The deck is the visible round top of a robot vacuum. It hides the holes in the plate beneath. Positions are from the plate's centre, x across and y to the rear; heights are from the plate's upper face.

- Plate: flat out to radius 143, with two 4.3 mm locating holes at (−90, −40) and (100, 20).
- Bumper: round the front half its lip stands at radius 146, 0.4 above the plate. A knock pushes it 4 to the rear, so that in front it comes in to 142.
- Scanner turret: passes through within a 71.2 mm circle at (0, 65). Its 75 mm foot rests on the deck at height 6.
- Key surround: 28 mm wide with round ends centred at (0, −120) and (0, −78), flush at height 6. Its 31 mm flange, 3.5 high, must be held down.
- No fastener may show, and it must fit only one way round.
- Hands press and wipe it; it should not drum.
- 60,000 a year.

The plate, the turret's foot and the key surround fix the top at 6 mm and the underside at 3.5 mm, which leaves a 2.5 mm skin. I mould it in ABS, with the cavity forming the show face.

A rim of radius 140.5 comes down to the plate and leaves a narrow trough inside the 143 mm flat. In front it stays 1.5 clear of the pushed bumper. Ribs 1.4 mm thick support the skin between centre and rim, and they carry double-sided tape of 0.2 mm, so no screw shows. They are 3.3 high and end 0.2 above the plate, which is the tape's room: at the full 3.5 the tape would hold the rim 0.2 off the plate and leave the surround's flange loose by as much.

Two 4 mm pegs enter the plate's holes. The holes are not symmetrical, so the deck can't go on turned round. Solid pegs, 4 mm of plastic under a 2.5 mm skin, would leave sink marks on the show face. So each is cored, 1.8 mm wide at its tip, up to the skin's underside, which leaves a wall of 1 to 1.2 mm.

The turret's opening is 71.8 mm, 0.3 clear of what passes through, and the 75 mm foot covers its edge. The key opening is 28.2 mm wide, a gap of 0.1 a side, and the skin around it traps the surround's flange. The outer top edge is rounded for the hand.

The model, in build123d:

```python
"""Deck. Heights are from the floor: the plate's upper face, the brief's zero, lies at 76."""

from math import atan2, degrees, hypot
from build123d import *

WALL = 2.5
RIB = 1.4
TAPE = 0.2
DRAFT = 1.0
SMALL_BOSS = 4.8
PLATE_Z = 76.0
DECK_R, DECK_Z = 140.5, 82.0
DECK_PEGS = [(-90, -40), (100, 20)]
KEY_Y = (-120.0, -78.0)
BEZEL_W = 28.0
SCANNER_Y = 65.0
CAP_SCREW_R = 33.2
CUT = Mode.SUBTRACT
ALONG = {"z": Plane.XY, "x": Plane.YZ, "y": Plane.XZ}  # sketches read (x, y), (y, z) and (x, z)


def circles(d, *places):
    with BuildSketch() as s:
        with Locations(*(places or [(0, 0)])):
            Circle(d / 2)
    return s.sketch


def rects(w, h, *places, r=0.0, angle=0.0):
    with BuildSketch() as s:
        with Locations(*(places or [(0, 0)])):
            RectangleRounded(w, h, r, rotation=angle) if r else Rectangle(w, h, rotation=angle)
    return s.sketch


def span(x0, x1, y0, y1, r=0.0):
    return rects(abs(x1 - x0), abs(y1 - y0), ((x0 + x1) / 2, (y0 + y1) / 2), r=r)


def pair(x0, x1, y0, y1, r=0.0):
    return span(x0, x1, y0, y1, r) + span(-x0, -x1, y0, y1, r)


def slot(a, b, d):
    with BuildSketch() as s:
        with Locations(((a[0] + b[0]) / 2, (a[1] + b[1]) / 2)):
            SlotCenterToCenter(hypot(b[0] - a[0], b[1] - a[1]), d, rotation=degrees(atan2(b[1] - a[1], b[0] - a[0])))
    return s.sketch


def outline(*points):
    """A closed outline. A point of four numbers is an arc through the first two to the last two."""
    with BuildSketch() as s:
        with BuildLine():
            last = points[0]
            for p in (*points[1:], points[0]):
                if len(p) == 4:
                    ThreePointArc(last, p[:2], p[2:])
                elif hypot(p[0] - last[0], p[1] - last[1]) > 1e-6:
                    Line(last, p)
                last = p[-2:]
        make_face()
    return s.sketch


def merged(*sketches):
    with BuildSketch() as s:
        for sketch in sketches:
            add(sketch)
    return s.sketch


def prism(sketch, a, b, draft=0.0, axis="z"):
    """The sketch, lying at a on the axis, extruded to b; it narrows toward b by the draft."""
    start, end = (-a, -b) if axis == "y" else (a, b)
    solids = []
    for face in sketch.faces():
        with BuildPart() as p:
            extrude(face if face.normal_at().Z > 0 else -face, amount=abs(b - a), taper=draft)
        solids.append(ALONG[axis].offset(start) * (p.part if end > start else p.part.mirror(Plane.XY)))
    return Part([solid for part in solids for solid in part.solids()])


def lathed(profile, start=0.0, arc=360.0, at=(0, 0)):
    """The profile (radius, height) revolved about z."""
    with BuildPart() as p:
        revolve(Plane.XZ * profile, Axis.Z, arc)
    return p.part.moved(Location((*at, 0), start))


def pad(sketch, a, b, draft=DRAFT, axis="z"):
    add(prism(sketch, a, b, draft, axis))


def pocket(sketch, a, b, draft=DRAFT, axis="z"):
    add(prism(sketch, a, b, draft, axis), mode=CUT)


def key_stadium(width):
    return slot((0, KEY_Y[0]), (0, KEY_Y[1]), width)


under = DECK_Z - WALL
with BuildPart() as p:
    add(lathed(outline((0, DECK_Z), (DECK_R - 1.6, DECK_Z), (DECK_R - 0.6, DECK_Z - 0.45, DECK_R - 0.1, DECK_Z - 1.5), (DECK_R, PLATE_Z),
                       (DECK_R - WALL, PLATE_Z), (DECK_R - WALL - 0.2, under), (0, under)), 90))
    # ribs that end short by the tape they carry, and two locating pegs, cored against sink marks
    pad(merged(pair(50, 50 + RIB, -122, 122), pair(110, 110 + RIB, -76, 76), rects(250, RIB, (0, -52)), rects(258, RIB, (0, 8))), under, PLATE_Z + TAPE)
    pad(circles(4, *DECK_PEGS), under, PLATE_Z - WALL)
    pocket(circles(1.8, *DECK_PEGS), PLATE_Z - WALL, under)
    pocket(circles(2 * CAP_SCREW_R + SMALL_BOSS + 0.6, (0, SCANNER_Y)) + key_stadium(BEZEL_W + 0.2), under, DECK_Z, 0)

result = p.part
```
